- Post on which a webcam's head snaps on and off by hand. Heights are from the head's lowest point, on the post's axis.
- Below: an acetal seat with a 3.52 bore from -0.7 to -3.55, and above it a counterbore of 5.8, 0.6 deep. The post's foot must end at -3.65, where an M2 × 3 screw clamps a 0.5 washer to it.
- Above: a hairpin of 1.0 wire, centred at +4.15, its legs 2.6 apart when free and 27 N/mm each. Seated, each leg stays spread by 0.3; passing, by 0.5 at most. Before contact it may lie 0.8 off the axis.
- The head's hole is 3.95 wide at its narrowest. Nothing may rise above +6.9.
- The head must come off at about 28 N and never hook.
- Indoors, handled. 100,000 a year.

The hairpin decides the upper end. A 3.6 diameter spreads its legs by exactly 0.5 each. Below the dome the neck narrows to 2.6 with a 35° cone, on which the legs rest at 0.3 of spread and pull the head down with 2 × 27 × 0.3 × tan 35° = 11 N. The neck's lower flank is a cone too, so no edge catches in the head's hole.

The dome runs out in a 90° point with a 0.6 tip. With the hairpin 0.8 off centre, the tip's edge is at 1.1, still inside the leg at 1.3. The top ends at +6.66.

The shank is pressed into the seat, and a 5.6 collar sets its height. A smooth shank, with only 0.08 of oversize, less tolerances and the acetal's creep, may turn under the screw. So it has a straight knurl below the collar, 3.82 over the crests, which is 0.3 more than the bore. Its 24 crests bite 0.15 deep over a length of 2.25, at a radius of 1.84. Against the 0.2 N m or so of an M2 screw they press on the acetal with 200 / (24 × 0.15 × 2.25 × 1.84) = 13 MPa, and it yields at about 65. The foot has 3.3 of M2 thread in a wall of 0.69 at the knurl's roots.

Steel C10C is cold-headed to shape with its collar, the knurl is rolled, and only foot, thread, neck and point are cut. Nickel plating keeps it from rusting.

The part in build123d (millimetres):

```python
"""Mount stud, foot down, on the z axis. The head's lowest point, from which the brief's heights count, is at z = 12.9."""

import math
from build123d import *

HEAD_H = 55.9
FIT = 0.1  # from the collar's top up to the head's lowest point
SOCKET_FLOOR = -24.3
WIRE_D = 1.0
THROAT_D, JAW_SPREAD = 2.6, 0.3  # between the legs when free, and how far each stays spread on the stud
STUD_D, STUD_NECK_D, STUD_CONE = 3.6, 2.6, 35  # both flanks of the neck are cones, so that no edge hooks in the shell
LEG_T = 5.8
PLATE_T = 5.6
LEG_Z = 0.4
JAW_GAP = 0.6
LEG_TOP = LEG_Z + LEG_T
PLATE_Z = LEG_TOP + JAW_GAP
PLATE_TOP = PLATE_Z + PLATE_T
SEAT_Z = PLATE_TOP + 0.5  # the head's lowest point
CRADLE_Z = PLATE_TOP - 0.8
FLOOR_T = 1.25
COLLAR = (5.6, 0.6)
KNURL_D, KNURL_H, KNURL_TEETH = 3.82, 0.22, 24  # a straight knurl, rolled on the shank, keeps the stud from turning in its seat
KNURL_TOP = SEAT_Z - FIT - COLLAR[1] - 0.2  # a short plain land keeps the rolls clear of the collar
WAVE_GAP = 1.1
BOLT_D = 2.0
BOLT_TAPPED, BOLT_DRILLED = 3.3, 4.6
STUD_FOOT = CRADLE_Z - FLOOR_T - WAVE_GAP
HEAD_Z = SEAT_Z + HEAD_H / 2
SOCKET_Z = HEAD_Z + SOCKET_FLOOR + WIRE_D / 2
CONE = math.radians(STUD_CONE)
NECK_TO = SOCKET_Z + WIRE_D / 2 * math.sin(CONE) + ((STUD_D - THROAT_D - WIRE_D * (1 - math.cos(CONE))) / 2 - JAW_SPREAD) / math.tan(CONE)
NECK_ROOT_R = 0.5
NECK_FLANK = (STUD_D - STUD_NECK_D) / 2 + NECK_ROOT_R * (1 / math.cos(CONE) - 1)  # the depth at which the two cones would meet
NECK_Z = NECK_TO - NECK_FLANK / math.tan(CONE)
DOME_FROM = NECK_TO + 0.15  # a short land lies between neck and dome
DOME_R, POINT_D, POINT_CONE = 1.0, 0.6, 45  # the dome runs out in a point, which centres the loose hairpin before it spreads it
POINT = math.radians(POINT_CONE)
POINT_FOOT = (STUD_D / 2 - DOME_R * (1 - math.cos(POINT)), DOME_FROM + DOME_R * math.sin(POINT))  # radius, z
STUD_TOP = POINT_FOOT[1] + (POINT_FOOT[0] - POINT_D / 2) / math.tan(POINT)
UP = (Align.CENTER, Align.CENTER, Align.MIN)


def stud_shank():
    """The stud from its foot up to the dome, without its neck, its hole and the knurl's grooves: (radius, z)."""
    r, collar = STUD_D / 2, SEAT_Z - FIT
    return [(0, STUD_FOOT), (r - 0.2, STUD_FOOT), (KNURL_D / 2, STUD_FOOT + 0.5), (KNURL_D / 2, KNURL_TOP), (r, KNURL_TOP), (r, collar - COLLAR[1]), (COLLAR[0] / 2, collar - COLLAR[1]),
            (COLLAR[0] / 2, collar), (r, collar), (r, DOME_FROM)]


r = STUD_D / 2
with BuildPart() as stud:
    with BuildSketch(Plane.XZ):
        with BuildLine():
            shank = Polyline(*stud_shank())
            dome = TangentArc(shank @ 1, POINT_FOOT, tangent=(0, 1))
            Polyline(dome @ 1, (POINT_D / 2, STUD_TOP), (0, STUD_TOP), (0, STUD_FOOT))
        make_face()
    revolve(axis=Axis.Z)
    with BuildSketch(Plane.XY.offset(STUD_FOOT)), PolarLocations(KNURL_D / 2, KNURL_TEETH):  # the knurl's grooves
        Polygon((-KNURL_H, 0), (0, -KNURL_H), (KNURL_H, 0), (0, KNURL_H), align=None)
    extrude(amount=KNURL_TOP - STUD_FOOT, mode=Mode.SUBTRACT)
    with BuildSketch(Plane.XZ) as neck:
        Polygon((r - NECK_FLANK, NECK_Z), (r + NECK_FLANK, 3 * NECK_Z - 2 * NECK_TO), (r + NECK_FLANK, 2 * NECK_TO - NECK_Z), align=None)
        fillet(neck.vertices().sort_by(Axis.X)[0], NECK_ROOT_R)
    revolve(axis=Axis.Z, mode=Mode.SUBTRACT)
    with Locations((0, 0, STUD_FOOT)):
        Cylinder(BOLT_D / 2, BOLT_TAPPED, align=UP, mode=Mode.SUBTRACT)
        Cylinder(0.4 * BOLT_D, BOLT_DRILLED - 0.5, align=UP, mode=Mode.SUBTRACT)

result = stud.part
```
